Please design the pin on which a monitor arm's lower link swings in its post. It is fixed in the link and turns in the post. The underside of the link is z = 0.

Above: a die-cast aluminium link with a socket reamed to 22 mm, 22 mm deep. The pin must never work loose or turn in it.

Below: a greased plastic sleeve with a 22 mm bore, from z = 0 to −30. The bore is blocked at z = −30.5. An M6 set screw with a nylon tip comes in from the side at z = −18.5. It must stop the arm lifting out and give some drag, at any angle of swing.

The whole arm hangs on this pin: 50 N m of bending with the heaviest screen, about 110 N m when someone leans on it. Indoor use, 100,000 a year.

Bending decides the material. It is greatest at the link's underside, where the pin is 21.9 mm across: 110 N m / 1031 mm³ = 107 MPa. The sleeve takes up the moment further down, so the set screw's groove, 20 mm across at its root, sees only about half of it: 55 N m / 785 mm³ = 70 MPa. Die-cast aluminium yields at about 160 MPa, and a pin cast in one with the link would have a tight corner at the underside, which about doubles the stress locally, so the pin is a separate piece of C45 steel, turned from bar and zinc plated.

It is 51.5 mm long. The lower 30 mm runs in the sleeve at 21.9 mm, which leaves 0.1 mm of play and 0.5 mm below the tip. The upper 21.5 mm carries a knurl and measures 22.04 mm, to be pressed into the 22 mm socket; it stops 0.5 mm short of the socket's floor.

The groove goes all round, so the arm can swing freely. At 6.6 mm it is slightly wider than the screw, and about 1 mm deep, enough to block lifting without giving up much section. Chamfers of 0.5 mm lead both ends in.

CAD program (OpenSCAD, mm):

```openscad
// Link spigot. Steel, since it carries the whole arm; z = 0 is its tip, and its knurled upper end is pressed into the lower link.

$fn = 96;

play = 0.1;
drag_drop = 17;
spigot_d = 22;
spigot_l = 30;
groove_w = 6.6;
groove_d = 20;
spigot_seat = 21.5;
spigot_grip = 0.04;
sleeve_flange_t = 1.5;
sleeve_l = spigot_l - sleeve_flange_t;

// A chamfered pin on z = 0 with a set screw's groove.
pin_r = (spigot_d - play) / 2;
groove_level = sleeve_l - drag_drop;
low = groove_level - groove_w / 2;
high = groove_level + groove_w / 2;

r = (spigot_d + spigot_grip) / 2;
top = spigot_l + spigot_seat;

rotate_extrude()
    polygon([
        [0, 0],
        [pin_r - 0.5, 0],
        [pin_r, 0.5],
        [pin_r, low],
        [groove_d / 2, low],
        [groove_d / 2, high],
        [pin_r, high],
        [pin_r, spigot_l],
        [r, spigot_l + 0.5],
        [r, top - 0.5],
        [r - 0.5, top],
        [0, top],
    ]);
```
